Hangs one gearmotor, and so one wheel, under the flat deck of a small indoor robot. Ten a year, five for each side; one shape for both is welcome.

Datum: the wheel's axle, x forward, y up.

- Deck: a seat 33.4 × 6.4 mm, centred on x 5.5, with its floor at y 17. Holes of 3.4 mm come down through 4.5 mm of deck at x −6 and 17.
- Gearmotor: its flat case lies on the outer face. A motor sleeve, ø22 with flats 17 apart at front and rear, 7 long, points inward at (5.8, −1.7), turned 16° nose down. The case has 2.4 mm screw holes at (19.0, −11.7) and (22.3, −0.2); the screws reach 5 mm past the case.
- The floor is at y −34.5.
- Loads: 0.17 N·m about the axle when the wheel is held, and 16 N upward at the wheel, 26 mm outboard of the bracket's middle.

Everything this piece holds lies in one plane, so it is a flat profile, milled from 6 mm ABS sheet with a 3 mm cutter; under a laser ABS melts and gives off toxic fumes. That thickness fits the seat with 0.4 mm of play and gives the case screws their 5 mm of grip.

A window follows the sleeve with 0.4 mm of play. Sleeve and screws together take the torque: 170 N·mm over 15.5 mm is 11 N. The wheel's 16 N × 26 mm bends the bracket sideways. Beside the window about 17 mm of width remains, and the stress is about 4 MPa.

The upper edge is drilled 9.5 mm deep and tapped M3 for 8.5 mm, so that screws through the deck pull it into its seat. A jig places these holes and the two 1.7 mm pilots for the case. The pilots go right through, so the same piece serves left and right. The lower corners are rounded to 5 mm.

The part in CadQuery (millimetres):

```python
"""Motor bracket. It fits either side."""

import cadquery as cq

M3 = (3, 5.6, 2.4)
PILOT_22 = 1.7
TAP_DRILL_3 = 2.5
DECK_T, DECK_Z = 6, 50
WHEEL_D = 69
AXLE_Z = WHEEL_D / 2
CASE_TILT = 16
CASE_SCREWS = [(21.5, side * 6) for side in (-1, 1)]
MOTOR_X = 6
SLEEVE_D = 22
SLEEVE_FLATS = 17
BRACKET_T, BRACKET_X, BRACKET_CORNER = DECK_T, (-11, 22), 5
BRACKET_EDGE = [(22, 7), (27, 1), (22.5, -16.5), (-3, -17), (-11, -7)]  # round its lower end, from the front
SEAT_DEPTH = 1.5
BRACKET_TOP = DECK_Z + SEAT_DEPTH - AXLE_Z
BRACKET_SCREW_X, BRACKET_TAP_L, BRACKET_DRILL_L = (-6, 17), 8.5, 9.5
WINDOW_PLAY = 0.4


def double_flat(diameter, flats):
    return cq.Sketch().circle(diameter / 2).rect(flats, diameter + 1, mode="i")


bracket = (
    cq.Workplane("XY")
    .polyline(BRACKET_EDGE[::-1] + [(x, BRACKET_TOP) for x in BRACKET_X[::-1]])
    .close()
    .extrude(BRACKET_T)
    .edges("|Z")
    .filter(lambda e: e.Center().y < BRACKET_TOP - 1)
    .fillet(BRACKET_CORNER)
)

bracket = (
    bracket.copyWorkplane(cq.Workplane("XY").transformed(rotate=(0, 0, -CASE_TILT)))
    .pushPoints(CASE_SCREWS)
    .circle(PILOT_22 / 2)
    .cutThruAll()
    .center(MOTOR_X, 0)
    .placeSketch(double_flat(SLEEVE_D + WINDOW_PLAY, SLEEVE_FLATS + WINDOW_PLAY))
    .cutThruAll()
)

screws = [(x, 0) for x in BRACKET_SCREW_X]
bracket = (
    bracket.copyWorkplane(cq.Workplane("XZ", origin=(0, BRACKET_TOP, BRACKET_T / 2)))
    .pushPoints(screws)
    .circle(M3[0] / 2)
    .cutBlind(BRACKET_TAP_L)
    .pushPoints(screws)
    .circle(TAP_DRILL_3 / 2)
    .cutBlind(BRACKET_DRILL_L)
)

result = bracket
```
